- 30,000 a year, for a toy rover that a child assembles by hand.
- Job: join the deck to two axles and bear a 10 N hand on the deck, sinking no more than 2 mm.
- Datum: deck centre, x forward, y across, z = 0 at the deck's underside stop.
- Deck panel: a rim with its inner wall 30.35 mm from the centre on all sides, reaching down to z = −4.1. Over the middle 46 mm of each side this wall is bevelled outward at 45 degrees from z = −2.4 down, to 32.05 mm, where the legs come out. In the middle of each side a hook, 5 mm long, projects 1.05 mm inward with its top at z = −1.1. The stop is a square collar, 15 to 16.2 mm from the centre, and two ribs in each side, 36 mm apart, that reach 4.5 mm in from the rim; the front and rear ones bear beside the legs' roots.
- Axles: parallel to y at x = ±43, z = −33. They are hexagonal, 6.1 mm across flats and 6.8 mm over the corners, with round 7.2 mm heads that must pass through.
- Wheel hubs turn from 22.9 mm either side of the centreline outward.
- The axles must not slide about in play.

One sheet can be both the snap-in plate and all four legs. I use 1 mm PP, cut and creased on a steel-rule die, because PP stands folding and a die costs far less than a mould with side actions.

The middle is 60.2 mm across. Two edges lie 0.8 mm over their hooks, and notches clear the other two. Each leg folds down 83 degrees on a slanting crease with round reliefs at its ends, and rakes outward to its axle.

A bare fold would give under a hand. Each leg therefore has a 30 mm flange that widens from 2.2 to 8.2 mm and runs on as a 4 mm strut. It swings in through a notch and butts under the middle. I estimate 1 mm of sink and 16 MPa at the roots at 10 N, still to be tested.

The foot's 7.5 mm hole passes the head when twisted square. Let go, the foot springs back and its hole cocks on the shank and grips.

The part in CadQuery (millimetres):

```python
"""Leg sheet. Here z = 0 is the underside of its middle, 1 mm below the deck's stop, so the axles lie at z = -32."""

import math

import cadquery as cq

HEAD_D = 7.2
LEG_SHEET = 1
ROD_HOLE_D = HEAD_D + 0.3  # a rod's head passes freely when the sheet is held square to it
PLATE_HALF, PLATE_SIDE, PLATE_END = 30.1, 7, 9.5  # the leg sheet's middle, and half its straight edges
PLATE_NOTCH = (8, 1.2)  # clears the front and rear hooks
LEG_AT, LEG_SKEW, LEG_FOLD = (10, 27.5), 26, 83  # the legs come folded and only their flanges flat
LEG_RELIEF = 1.5  # at both ends of the fold
LEG_W, LEG_RAKE, FOOT_D, FOOT_BLEND = 19, 51, 18.5, 8
FLANGE_FROM, FLANGE_L, FLANGE_W, FLANGE_ROUND = 3, 30, (2.2, 8.2), 1.5
STRUT_W, STRUT_PLAY = 4, 0.05  # the flange's top butts under the middle and braces the fold
STRUT_NOTCH, STRUT_NOTCH_ROUND = 5, 1  # the strut swings in through this notch in the middle, and is tucked under its edge
WHEELBASE, DECK_RISE = 86, 33


def direction(heading):
    """The unit vector along a heading."""
    return cq.Vector(math.cos(math.radians(heading)), math.sin(math.radians(heading)), 0)


class Fold:
    """A fold that starts at a point of its parent's underside and runs along a heading. The flap lies to its left; + folds up."""

    def __init__(self, parent, start, heading, length, angle, radius, thickness):
        line = cq.Location(cq.Vector(start), cq.Vector(0, 0, 1), heading)
        if parent:
            line = parent.flap.location * line
        rise = thickness + radius if angle > 0 else -radius
        centre = cq.Location(cq.Vector(0, 0, rise))
        turn = cq.Location(cq.Vector(0, 0, 0), cq.Vector(1, 0, 0), angle)
        self.flap = cq.Plane(line * centre * turn * centre.inverse)
        bend = (
            cq.Workplane("XZ")
            .rect(length, thickness, centered=False)
            .revolve(abs(angle), (0, rise), (1 if angle > 0 else -1, rise))
        )
        self.bend = bend.val().moved(line)


LEG = Fold(None, LEG_AT, -LEG_SKEW, LEG_W, -LEG_FOLD, LEG_SHEET, LEG_SHEET)
LEG_WAY = direction(LEG_RAKE)
FLANGE = Fold(LEG, cq.Vector(LEG_W, 0, 0) + LEG_WAY * (FLANGE_FROM + FLANGE_L), LEG_RAKE + 180, FLANGE_L, -90, LEG_SHEET, LEG_SHEET)


def foot_centre():
    """Where the axle passes the middle of the leg's thickness."""
    start = LEG.flap.toLocalCoords(cq.Vector(WHEELBASE / 2, 0, LEG_SHEET - DECK_RISE))
    step = LEG.flap.toLocalCoords(cq.Vector(WHEELBASE / 2, 1, LEG_SHEET - DECK_RISE)) - start
    point = start + step * ((LEG_SHEET / 2 - start.z) / step.z)
    return cq.Vector(point.x, point.y, 0)


def plate():
    """A quarter of the leg sheet's middle. Bowed 4 across, with one side tucked in over its hook, it springs 0.8 over the other."""
    way = direction(-LEG_SKEW)
    rear = cq.Vector(*LEG_AT, 0)
    front = rear + way * LEG_W
    notch, relief = (PLATE_HALF - STRUT_NOTCH, PLATE_END), front + way * LEG_RELIEF
    return (
        cq.Workplane("XY")
        .polyline([
            (0, 0), (PLATE_HALF, 0), (PLATE_HALF, PLATE_END), notch,
            (relief.x, relief.y), LEG_AT, (PLATE_SIDE, PLATE_HALF), (0, PLATE_HALF),
        ])
        .close()
        .extrude(LEG_SHEET)
        .edges(cq.selectors.NearestToPointSelector((*notch, LEG_SHEET / 2)))
        .fillet(STRUT_NOTCH_ROUND)
        .pushPoints([rear - way * LEG_RELIEF, relief])
        .circle(LEG_RELIEF)
        .cutBlind(LEG_SHEET)
        .pushPoints([(PLATE_HALF, 0)])
        .slot2D(PLATE_NOTCH[0], 2 * PLATE_NOTCH[1], 90)
        .cutBlind(LEG_SHEET)
    )


def leg():
    """The foot is twisted square to let the axle's head through. It springs back until its hole cocks on two corners of the shank,
    8 degrees short of its free angle, and grips with 2.5 N; a hand on the deck spreads the feet with 0.5 N."""
    foot, front = foot_centre(), cq.Vector(LEG_W, 0, 0)
    side = direction(LEG_RAKE + 90)
    radius = FOOT_D / 2

    def at(along, across):
        return foot + LEG_WAY * along + side * across

    # the leg's two edges, and the centres of the blends between them and the foot, all from the foot's centre
    front_edge, rear_edge = (front - foot).dot(side), -foot.dot(side)
    tip_y, heel_y = front_edge + FOOT_BLEND, rear_edge + FOOT_BLEND
    tip_x = math.sqrt((radius - FOOT_BLEND) ** 2 - tip_y**2)
    heel_x = -math.sqrt((radius + FOOT_BLEND) ** 2 - heel_y**2)
    tip_scale, heel_scale = radius / (radius - FOOT_BLEND), radius / (radius + FOOT_BLEND)
    tip = at(tip_x, front_edge)

    return (
        cq.Workplane(LEG.flap)
        .moveTo(0, 0)
        .lineTo(front.x, front.y)
        .lineTo(tip.x, tip.y)
        .tangentArcPoint(at(tip_x * tip_scale, tip_y * tip_scale), relative=False)
        .tangentArcPoint(at(heel_x * heel_scale, heel_y * heel_scale), relative=False)
        .tangentArcPoint(at(heel_x, rear_edge), relative=False)
        .close()
        .moveTo(foot.x, foot.y)
        .circle(ROD_HOLE_D / 2)
        .extrude(LEG_SHEET)
    )


def under_plate(width):
    """Where the flange's outer face, so far from its fold, comes up to the sheet's middle."""
    start = FLANGE.flap.toWorldCoords((0, width, LEG_SHEET))
    return (-STRUT_PLAY - start.z) / FLANGE.flap.xDir.z, width


def flange():
    """It stiffens the leg, and runs on past its fold as a strut."""
    corner = FLANGE.flap.toWorldCoords((0, FLANGE_W[0], LEG_SHEET / 2))
    return (
        cq.Workplane(FLANGE.flap)
        .polyline([(0, 0), (FLANGE_L, 0), under_plate(FLANGE_W[1] - STRUT_W), under_plate(FLANGE_W[1]), (0, FLANGE_W[0])])
        .close()
        .extrude(LEG_SHEET)
        .edges(cq.selectors.NearestToPointSelector(corner.toTuple()))
        .fillet(FLANGE_ROUND)
    )


sheet = plate()
for fold, flap in ((LEG, leg()), (FLANGE, flange())):
    sheet = sheet.union(fold.bend).union(flap)

result = sheet.mirror("XZ", union=True).mirror("YZ", union=True)
```
